An adult may hang on a dinosaur figure's hand, and the whole torque passes through this part: 1.3 kN m, held still, not shock. It joins the forelimb to its shaft. Two a figure, 24 a year.

The shaft's end is 41.92 across and 79.7 long, beyond a shoulder of 45 with a 0.5 chamfer; the shoulder is the datum. It has a keyway 12 wide and 5 deep, open at the end, for a key 12 × 8 of steel C45. An M12 thread in the end takes a bolt with a mild steel washer 44 across and 4 thick, which draws your part against the shoulder and must bear on it, not on the shaft.

The forelimb starts with a 15 mm steel plate square to the shaft, from 30 to 45 beyond the shoulder; its hole can be cut to suit. The limb must come off for repair, and the key must not rattle.

The key's flank decides the length. The torque gives 1,300 / 0.021 = 62 kN at the shaft's surface, and only 3 mm of the key stands in the boss. Over 80 mm that is 62,000 / (3 × 80) = 258 MPa, against 325 for S355 bar of this thickness; below about 64 mm it would yield. At 80 the boss also stands 0.3 beyond the shaft, so the washer bears on it.

It is turned from S355, tapped and broached, then welded into the limb's plate. Welding can draw the bore in by as much as its 0.08 play, so it is reamed to 42 afterwards, with spiral flutes that bridge the keyway; then it slides on. The outside is 68, which leaves 9.7 mm behind the 3.3 deep keyway. An M8 set screw presses on the key, 65 from the shoulder and so 16 clear of the plate, where a hexagon key reaches it.

One weak point: the 0.5 lead-ins leave washer and shoulder each a ring only about 0.5 wide, some 60 mm² beside the keyway. That ring would bear about 14 kN, but the washer gives way first. It is held only at its rim, 15 from its hole and 13 from the bolt's head, and 2π × 235 × 4² / 4 × 15 / 13 = 6,800 N bends it down onto the shaft. The bolt's pull should stay below about 6 kN: 0.2 × 6 × 12 = 14 N m, with threadlocker.

The model, in CadQuery:

```python
"""Arm boss."""

import cadquery as cq

BOSS_BORE = 42
BOSS_SCREW = 65
# DIN 6885 B; depth of the keyway in the hub
KEY_WIDE = 12
KEY_HUB = 3.3
# of an arm's boss
HUB_RADIUS = 34
HUB_THICK = 80
HUB_SCREW = 8

# A sleeve with a lead-in at each end of its bore.
blank = (
    cq.Workplane("XY")
    .circle(HUB_RADIUS)
    .circle(BOSS_BORE / 2)
    .extrude(HUB_THICK)
    .edges(cq.selectors.RadiusNthSelector(0))
    .chamfer(0.5)
)

keyway = cq.Workplane("XY").box(
    BOSS_BORE / 2 + KEY_HUB, KEY_WIDE, HUB_THICK, centered=(False, True, False)
)
screw = (
    cq.Workplane("YZ", origin=(0, 0, BOSS_SCREW))
    .circle(HUB_SCREW / 2)
    .extrude(HUB_RADIUS + 1)
)

result = blank.cut(keyway).cut(screw)
```
